This panel closes one end of a sheet-metal RF case, carries the live output terminal and lets cooling air out. It fits between walls 199 mm apart, from z = 1.5 to 100.5 mm above the case's underside. M3 screws reach it through floor and cover at 0 and ±75.5 mm from the centre line, and through the walls at z = 31 and 75, all 8.5 mm behind its outer face. Seen from outside, the terminal's axis is 66 mm left of centre at z = 67. Its insulator has a 29.4 mm spigot and four M3 screws on a 43 mm circle, and passes on 6 N·m. A cable shield's flange takes four M4 screws on a 48 mm square round the same axis and returns 32 A at 13.56 MHz. Vents need 2500 mm² in openings under 5 mm; 300 panels a year.

The panel has to hold the terminal, conduct at its edges and breathe. I make it a shallow pan in 1.5 mm 5052 aluminium, punched and folded, with a clear conversion coat that conducts.

- Four 15 mm lips give the case screws something to pull against. Their 4.2 mm holes take pressed-in M3 nuts, since 1.5 mm of aluminium is too thin to tap.
- The pan is 198.5 mm wide, so it slides in with 0.25 mm a side.
- A 30 mm hole clears the spigot. The 6 N·m puts 6000/(4 × 21.5) = 70 N on each of the four insulator screws.
- Four 5.4 mm holes take M4 nuts for the shield, so the return current enters the sheet right beside the terminal.
- 263 staggered holes of 3.8 mm, to the right of the terminal, give 2980 mm². The webs are at least 1.6 mm, more than the sheet's thickness, so punching doesn't tear them.

The part in build123d (millimetres):

```python
"""Output panel."""

import math
from build123d import *

WIDTH = 202
HEIGHT = 102
T, BEND_R = 1.5, 1.5
SETBACK = T + BEND_R
SIDE = WIDTH / 2
INNER = SIDE - T
PLAY = 0.25  # a side, between the walls and what goes in between them
LIP_Y = INNER - PLAY
LIP, LIP_SCREW = 15, 8.5
PANEL_LIP_Z = (5, 97)
PANEL_LIP_Y = 95.5
SEAM_Y, SEAM_Z = (-75.5, 0, 75.5), (31, 75)
SINK_D, SINK_HOLE = 6, 4
CLINCH = {3: 4.2, 4: 5.4}
VENT_D, VENT_COLUMN, VENT_ROW = 3.8, 4.72, 5.6
PANEL_FIELD = (-35, 51)
OUTPUT, OUTPUT_HOLE, OUTPUT_PCD = (66, 67), 30, 43
SHIELD_PITCH = 48  # four M4 round the stud take the flange of the lead's shield, which is the RF return
X, Y, Z = Vector(1, 0, 0), Vector(0, 1, 0), Vector(0, 0, 1)


def at(point, axis):
    """A place whose z lies along axis, and whose x points up if it can."""
    return Location(Plane(point, x_dir=X if abs(axis.Z) > 0.9 else Z, z_dir=axis))


def square(pitch, u=0, v=0):
    return [(u + a * pitch / 2, v + b * pitch / 2) for a in (-1, 1) for b in (-1, 1)]


def vents(u, v, columns, du=VENT_COLUMN, dv=VENT_ROW):
    """Staggered holes about u, v; columns gives the number in each."""
    return [(u + (i - (len(columns) - 1) / 2) * du, v + (k - (n - 1) / 2) * dv) for i, n in enumerate(columns) for k in range(n)]


def about(centre, points):
    return [(centre[0] + u, centre[1] + v) for u, v in points]


def on_lip(p, way):
    """The point of a lip's outer face behind a case screw."""
    return p - way * (T + PLAY * abs(way.Y))


def seam(x):
    """The screws round a cross panel: point on the case's outside, outward axis."""
    return [(Vector(x, y, z), way) for z, way in ((0, -Z), (HEIGHT, Z)) for y in SEAM_Y] + [(Vector(x, s * SIDE, z), s * Y) for s in (-1, 1) for z in SEAM_Z]


OUTPUT_SCREWS = square(OUTPUT_PCD / math.sqrt(2))
SHIELD_SCREWS = square(SHIELD_PITCH, *OUTPUT)
PANEL_HOLES = [(CLINCH[3], way, [on_lip(p, way)]) for p, way in seam(-LIP_SCREW)]
OUTPUT_PANEL_HOLES = PANEL_HOLES + [(d, X, [(0, -y, z) for y, z in points]) for d, points in (
    (VENT_D, vents(*PANEL_FIELD, [13, 12] * 10 + [13])),
    (OUTPUT_HOLE, [OUTPUT]),
    (CLINCH[3], about(OUTPUT, OUTPUT_SCREWS)),
    (CLINCH[4], SHIELD_SCREWS))]


def lip(corner, out, up, length, height, t=T, r=BEND_R):
    """A square bend and its leg; corner is the middle of the sharp outside edge."""
    with BuildPart() as bent:
        with BuildSketch(Plane(corner, x_dir=out, z_dir=out.cross(up))):
            with Locations((-r - t, r + t)):
                Circle(r + t)
                Circle(r, mode=Mode.SUBTRACT)
                Rectangle(r + t, r + t, align=(Align.MIN, Align.MAX), mode=Mode.INTERSECT)
            with Locations((0, r + t)):
                Rectangle(t, height - r - t, align=(Align.MAX, Align.MIN))
        extrude(amount=length / 2, both=True)
    return bent.part


def punches(holes, sinks=()):
    """What the round punches and the countersink take out of a sheet."""
    with BuildPart() as sink:
        Cone(SINK_HOLE / 2, SINK_D / 2, (SINK_D - SINK_HOLE) / 2, align=(Align.CENTER, Align.CENTER, Align.MAX))
        Cylinder(SINK_HOLE / 2, 2 * T)
    return [Solid.make_cylinder(d / 2, T, Plane(p, z_dir=-way)) for d, way, points in holes for p in points] + [at(*s) * sink.part for s in sinks]


lip_z = PANEL_LIP_Z
holes = OUTPUT_PANEL_HOLES

with BuildPart() as panel:
    with Locations((-T / 2, 0, HEIGHT / 2)):
        Box(T, 2 * PANEL_LIP_Y, HEIGHT - 2 * T - 2 * SETBACK)
    with Locations((-T / 2, 0, sum(lip_z) / 2)):
        Box(T, 2 * (LIP_Y - SETBACK), lip_z[1] - lip_z[0])
    add([lip((0, 0, z), out, -X, 2 * PANEL_LIP_Y, LIP) for z, out in ((T, -Z), (HEIGHT - T, Z))])
    add([lip((0, s * LIP_Y, sum(lip_z) / 2), s * Y, -X, lip_z[1] - lip_z[0], LIP) for s in (-1, 1)])
    add(punches(holes), mode=Mode.SUBTRACT)

result = panel.part
```
